We need a lid for the mower's sealed rear box, 4,000 a year. Datum: x right, y forward, z above ground.

The box's flange lies at z 153, x ±122, y -113 to 50. Its foam strip, 3 wide, runs along x ±116, y -100 and 37. The mouth inside is x ±112, y -96 to 33. Eight 4.2 tapping screws, reaching 12 above the flange, come up at (±104,44.5), (±66,44.5), (±104,-107.5) and (±36,-107.5).

The outer cover's bosses end at (±98,12,221) and (±98,-72,201) and take 4.2 screws from below. If someone lifts the mower by that cover, they share 160 N.

Leads inside rise to z 193 ahead of y -48. Above, a display's back slopes from z 219 at y -37 to z 191 at y -86. Eight leads enter through a 20 mm grommet at (70,-30); a 12 mm vent sits at (-70,-30). Both snap into a 3 mm wall. Expect hose jets.

The lid must clear the leads below and the display above, so its roof is flat at z 197 as far back as y -48 and then falls at about 27 degrees, close to the display's slope. With a 3 mm wall the flat part leaves 1 mm over the leads.

I mould it in PA6-GF30, which holds tapping screws well. The 3 mm flange presses on the foam, and a lip 3 mm deep centres the lid in the mouth with about 0.3 mm of play. The eight screw bosses stand outside the foam line and are blind, 13 mm deep, so those screws need no seals.

Four hollow towers rise to the cover's bosses. Their screws are driven from inside the lid, at 40 N each when the mower is lifted. They do pass the sealed wall, so each tower has room for a sealing washer under the head. Everything draws straight up or down, so the mould needs no slides. For that, the lip's outer face starts 0.3 mm inside the mouth at z 153 and narrows downward at 1.5 degrees. If it simply ran on from the dome's walls, it would widen downward and make an undercut of 0.08 mm a side below the flange.

The model, in build123d:

```python
"""Tub lid."""

import math
from build123d import *

WALL = 3
HULL = 4
DRAFT = 1.5
PILOT, CLEAR, BOSS, SCREW_WELL = 3.3, 4.6, 8.4, 9.5  # for tapping screws 4.2
BOSS_DEPTH = 14
TUB_X = 116
TUB_REAR = -100
TUB_FRONT = 37
TUB_TOP = 153
TUB = [(TUB_X, TUB_REAR, 10), (TUB_X, TUB_FRONT, 8)]
TUB_FLANGE = [(TUB_X + 6, TUB_REAR - 13, 12), (TUB_X + 6, TUB_FRONT + 13, 12)]
TUB_SCREWS = [(s * x, y) for s in (1, -1) for x, y in ((104, TUB_FRONT + 7.5), (66, TUB_FRONT + 7.5), (104, TUB_REAR - 7.5), (36, TUB_REAR - 7.5))]
DOME_Z, DOME_KNEE, DOME_REAR_Z, DOME_CORNER, DOME_EDGE = 197, -48, 171, 13, 4.5
DOME = [(x, y, DOME_CORNER) for x, y, _ in TUB]  # for the lip too
LID_GROMMET, LID_VENT = (70, -30), (-70, -30)
COVER_BOSSES = [(s * 98, y, z) for s in (1, -1) for y, z in ((12, 221), (-72, 201))]


def tan(degrees):
    return math.tan(math.radians(degrees))


def both(half):
    """The whole of a symmetric outline."""
    return [*half, *[(-x, y, r) for x, y, r in reversed(half) if x]]


def drawn_in(corners, inset, z=0):
    """Each corner of an outline that is drawn in by inset: its point and radius, the ways into it and out of it, and its turn."""
    for before, here, after in zip(corners[-1:] + corners[:-1], corners, corners[1:] + corners[:1]):
        p = Vector(*here[:2], z)
        a, b = (p - Vector(*before[:2], z)).normalized(), (Vector(*after[:2], z) - p).normalized()
        turn, na, nb = math.atan2(a.cross(b).Z, a.dot(b)), Vector(-a.Y, a.X), Vector(-b.Y, b.X)
        yield p + (na + nb) * (inset / (1 + na.dot(nb))), max(here[2] - math.copysign(1, turn) * inset, 0.4), a, b, turn


def outline(corners, inset=0, z=0):
    """A face at height z through rounded corners, drawn in by inset."""
    arcs = []
    for p, r, a, b, turn in drawn_in(corners, inset, z):
        run = r * math.tan(abs(turn) / 2)
        centre = p - a * run + Vector(-a.Y, a.X) * math.copysign(r, turn)
        arcs.append((p - a * run, centre + (p - centre).normalized() * r, p + b * run))
    edges = [e for arc, then in zip(arcs, arcs[1:] + arcs[:1]) for e in (Edge.make_three_point_arc(*arc), Edge.make_line(arc[2], then[0]))]
    return Face(Wire(edges))


def drafted(corners, z0, z1, inset=0, draft=DRAFT):
    """An outline extruded from z0 to z1, narrowing by its draft."""
    with BuildPart() as solid:
        loft([outline(corners, inset, z0), outline(corners, inset + abs(z1 - z0) * tan(draft), z1)], ruled=True)
    return solid.part


def post(x, y, z0, z1, d, draft=0.6):
    """A round boss or cored hole from its root z0 to its end z1, where it is d across."""
    plane = Plane((x, y, z0), x_dir=(1, 0, 0), z_dir=(0, 0, z1 - z0))
    if not draft:
        return Solid.make_cylinder(d / 2, abs(z1 - z0), plane)
    return Solid.make_cone(d / 2 + abs(z1 - z0) * tan(draft), d / 2, abs(z1 - z0), plane)


def pin(x, y, z0, z1, d):
    return post(x, y, z0, z1, d, 0)


def pilot(x, y, z0, z1, d=PILOT):
    """A cored hole for a tapping screw, d across at its mouth z0."""
    return post(x, y, z0, z1, d - 2 * abs(z1 - z0) * tan(0.52), 0.52)


def across(profile, inset=0, half=260):
    """A side view (y, z, radius) extruded across the mower."""
    with BuildPart() as solid:
        extrude(Plane.YZ * outline(profile, inset, -half), amount=2 * half, dir=(1, 0, 0))
    return solid.part


def roof_edges(part):
    return max(part.faces(), key=lambda f: f.area * f.normal_at().Z).edges()


def tub_lid_body(t):
    side_view = [(TUB_REAR - 10, 100, 1), (60, 100, 1), (60, DOME_Z, 1), (DOME_KNEE, DOME_Z, 10), (TUB_REAR - 10, DOME_REAR_Z - 5, 1)]
    with BuildPart() as body:
        add(drafted(both(DOME), TUB_TOP - WALL - t, DOME_Z + 2, HULL + 0.3 + t))
        add(across(side_view, t), mode=Mode.INTERSECT)
        fillet(roof_edges(body.part).sort_by(Axis.Y)[-1], DOME_EDGE - t)  # it runs on all round
        add([post(x, y, DOME_REAR_Z, z - t, SCREW_WELL + 2 * (2.6 - t)) for x, y, z in COVER_BOSSES])
    return body.part


with BuildPart() as lid:
    add(tub_lid_body(0))
    split(bisect_by=Plane.XY.offset(TUB_TOP + 1))  # the dome ends within the flange
    add(drafted(both(TUB_FLANGE), TUB_TOP, TUB_TOP + WALL))
    fillet(lid.faces().filter_by(Plane.XY).filter_by_position(Axis.Z, TUB_TOP + 1, TUB_TOP + WALL + 1)[0].inner_wires()[0].edges(), WALL / 2)
    add(drafted(both(DOME), TUB_TOP + 1, TUB_TOP - WALL, HULL + 0.3 - tan(DRAFT)))  # the lip narrows downward, for the mould
    add(tub_lid_body(WALL), mode=Mode.SUBTRACT)
    add([post(x, y, TUB_TOP + 1, TUB_TOP + BOSS_DEPTH + 1, BOSS) for x, y in TUB_SCREWS])
    add([pilot(x, y, TUB_TOP, TUB_TOP + BOSS_DEPTH - 1) for x, y in TUB_SCREWS], mode=Mode.SUBTRACT)
    add([pin(x, y, z - WALL - 1, z, CLEAR) for x, y, z in COVER_BOSSES], mode=Mode.SUBTRACT)
    add([pin(*at, DOME_Z - WALL - 1, DOME_Z, d) for at, d in ((LID_GROMMET, 20), (LID_VENT, 12))], mode=Mode.SUBTRACT)

result = lid.part
```
